The panel covers the right flank of a robot's body, as seen from the front, from 300 to 1,065 mm above the floor, and meets the front and rear shells at upright seams 100 mm ahead of and 88 mm behind the robot's centre. Like those shells, its surface tapers from 214 mm half width at the foot to about 195 mm at 918 mm, steps in to about 172 mm at 941 mm, and ends at 166 mm. The step, given here at the robot's centre, climbs from about 760 mm at the front seam to 1,000 mm at the rear. Cooling air enters through a taped-in louvre, 46.6 x 201.6 mm, centred 50 mm ahead of the centre and 662 mm up, whose sides slope at 30 degrees up to an upright land that starts 0.4 mm below the skin, and whose back lies 3.2 mm below the skin. The panel carries no frame load and is wiped with disinfectant. 100 a year.

A large, thin cover without frame loads suits 3 mm ABS sheet, vacuum formed over a one-sided mould; at 100 a year an injection mould of this height would not pay. The given surface already suits forming: the flank leans in by 1.8 degrees and the step slopes at about 45 degrees at the robot's centre, so the sheet releases. The edges of the step are eased, because sheet does not form sharply.

Each seam edge stops 0.5 mm short, which leaves a 1 mm gap to the next shell.

The louvre sits in a recess formed with the panel, 50 x 205 mm at the skin and 4 mm deep, which gives it room for its tape and 1 mm of play all round between the sloping sides; at the skin the gap is 1.7 mm. The recess has the louvre's 30 degree sides, which also keep the sheet from thinning at a steep wall. Six 24 mm holes are drilled in its floor for the air, about 2,700 mm² in all, with material left beside them for the tape.

The model, in CadQuery:

```python
"""Right side panel."""

import math
import cadquery as cq

WALL = 3
SEAM = 1
RING_POINTS = 72
BODY_Z = 300
CORE_TOP = 1065
JACKET = ((BODY_Z, 214, -230, 228, 4.6), (1000, 192, -202, 202, 3.9))
CORE = ((530, 191, -209, 190, 3.5), (CORE_TOP, 166, -168, 158, 3.3))
COLLAR = [(0, 457, 530), (15, 464, 537), (30, 505, 568), (45, 612, 655), (60, 732, 765), (75, 832, 860), (90, 918, 941), (102, 980, 996), (112, 1000, 1012), (180, 1000, 1012)]
EASE = 4
FRONT_SEAM = -100
REAR_SEAM = 88
VENT_Y, VENT_Z, VENT_W, VENT_H, VENT_R, VENT_DEEP, VENT_SLOPE = -50, 662, 50, 205, 14, 4, 30
INTAKES, INTAKE_D, INTAKE_PITCH = 6, 24, 31  # behind the louvres


ANGLES = [(90 - 360 * k / RING_POINTS) % 360 - 180 for k in range(RING_POINTS)]  # from the front; a ring starts on the left flank


def curve_at(rows, x, column=1):
    """A smooth curve through a table's rows, level at both ends."""
    xs, ys = [r[0] for r in rows], [r[column] for r in rows]
    rates = [(d - c) / (b - a) for a, b, c, d in zip(xs, xs[1:], ys, ys[1:])]
    slopes = [0, *(2 * p * q / (p + q) if p * q > 0 else 0 for p, q in zip(rates, rates[1:])), 0]
    k = max(i for i in range(len(xs) - 1) if xs[i] <= x)
    h = xs[k + 1] - xs[k]
    t = (x - xs[k]) / h
    return (1 + 2 * t) * (1 - t) ** 2 * ys[k] + t * (1 - t) ** 2 * h * slopes[k] + t * t * (3 - 2 * t) * ys[k + 1] + t * t * (t - 1) * h * slopes[k + 1]


def on_section(section, angle):
    z, half, front, rear, n = section
    s, c = math.sin(math.radians(angle)), math.cos(math.radians(angle))
    r = (abs(s) ** n + abs(c) ** n) ** (-1 / n)
    return cq.Vector(half * r * s, (front + rear) / 2 - (rear - front) / 2 * r * c, z)


def at_height(p, q, z):
    return p + (q - p) * ((z - p.z) / (q.z - p.z))


def ring(wall, height):
    """Points round a wall, at one height or at a height that follows the angle from the front."""
    return [at_height(*(on_section(s, a) for s in wall), height(abs(a)) if callable(height) else height) for a in ANGLES]


def ring_edges(points):
    """A ring as a front and a rear half that run into each other smoothly."""
    half = RING_POINTS // 2
    at = lambda k: points[k % RING_POINTS]
    heading = lambda k: ((at(k + 1) - at(k - 1)) * 8 - (at(k + 2) - at(k - 2))) * (half / 12)
    steps = [k / half for k in range(half + 1)]
    return [
        cq.Edge.makeSpline([at(k) for k in range(start, start + half + 1)], tangents=[heading(start), heading(start + half)], parameters=steps, scale=False)
        for start in (0, half)
    ]


def skin(rings):
    """The solid within ruled faces from ring to ring."""
    edges = [ring_edges(r) for r in rings]
    sides = [cq.Face.makeRuledSurface(a, b) for lower, upper in zip(edges, edges[1:]) for a, b in zip(lower, upper)]
    ends = [cq.Face.makeFromWires(cq.Wire.assembleEdges(e)) for e in (edges[0], edges[-1])]
    return cq.Solid.makeSolid(cq.Shell.makeShell([ends[0], *sides, ends[1]])).fix()


def inset(rings, depth):
    """The rings of a skin that lies depth further in, mitred at each crease."""
    moved = []
    for i, points in enumerate(rings):
        strips = list(zip(rings[max(i - 1, 0) : i + 1], rings[max(i, 1) : i + 2]))
        row = []
        for k, p in enumerate(points):
            along = points[(k + 1) % RING_POINTS] - points[k - 1]
            normals = [along.cross(b[k] - a[k]).normalized() for a, b in strips]
            way = normals[0] + normals[1] if len(normals) == 2 else cq.Vector(normals[0].x, normals[0].y, 0)
            row.append(p + way * (depth / way.dot(normals[0])))
        moved.append(row)
    return moved


def eased(crease, toward):
    """A ring a little way off a crease."""
    return [p + (q - p).normalized() * EASE for p, q in zip(crease, toward)]


def body_rings(past=0):
    foot, outer = ring(JACKET, BODY_Z - past), ring(JACKET, lambda a: curve_at(COLLAR, a, 1))
    inner, top = ring(CORE, lambda a: curve_at(COLLAR, a, 2)), ring(CORE, CORE_TOP + past)
    return [foot, eased(outer, foot), eased(outer, inner), eased(inner, outer), eased(inner, top), top]


def wall_place(room, start, way):
    """On the inside of the body's wall: x runs level along it, z points out."""
    start, way = cq.Vector(start), cq.Vector(way)
    ray = cq.Edge.makeLine(start, start + way * 400).intersect(room)
    tip = max(ray.Vertices(), key=lambda v: v.Center().dot(way))
    point = tip.Center()
    normal = min(room.Faces(), key=lambda f: f.distance(tip)).normalAt(point)
    normal = normal * math.copysign(1, normal.dot(way))
    return cq.Plane(origin=point, xDir=cq.Vector(0, 0, 1).cross(normal), normal=normal)


def vent_tray(grow, floor, top):
    """A body with the vent's outline at the skin, whose sides slope in."""
    wider = grow + (floor - WALL) / math.tan(math.radians(VENT_SLOPE))
    outline = cq.Sketch().rect(VENT_W + 2 * wider, VENT_H + 2 * wider).vertices().fillet(VENT_R + wider)
    return cq.Workplane("XY").workplane(offset=floor).placeSketch(outline).extrude(top - floor, taper=VENT_SLOPE - 90)


def vent_recess(place, depth):
    tray = vent_tray(depth / math.sin(math.radians(VENT_SLOPE)), WALL - VENT_DEEP - depth, WALL + 3)
    return cq.Workplane(obj=tray.val().moved(cq.Location(place)))


def intake_holes(place):
    return (
        cq.Workplane(place)
        .workplane(offset=-VENT_DEEP - 2)
        .rarray(1, INTAKE_PITCH, 1, INTAKES)
        .circle(INTAKE_D / 2)
        .extrude(WALL + 4)
    )


def make_right_side_panel():
    # All that lies deeper than the wall under the body's skin; it runs on past both ends.
    room = skin(inset(body_rings(50), WALL))
    vent_place = wall_place(room, (0, VENT_Y, VENT_Z), (1, 0, 0))

    front, rear = FRONT_SEAM + SEAM / 2, REAR_SEAM - SEAM / 2
    slab = cq.Workplane("XY").box(400, rear - front, 1300, centered=False).translate((0, front, 0))

    return (
        cq.Workplane(obj=skin(body_rings()))
        .intersect(slab)
        .cut(vent_recess(vent_place, 0))
        .cut(cq.Workplane(obj=room).cut(vent_recess(vent_place, WALL)))
        .cut(intake_holes(vent_place))
    )


result = make_right_side_panel()
```
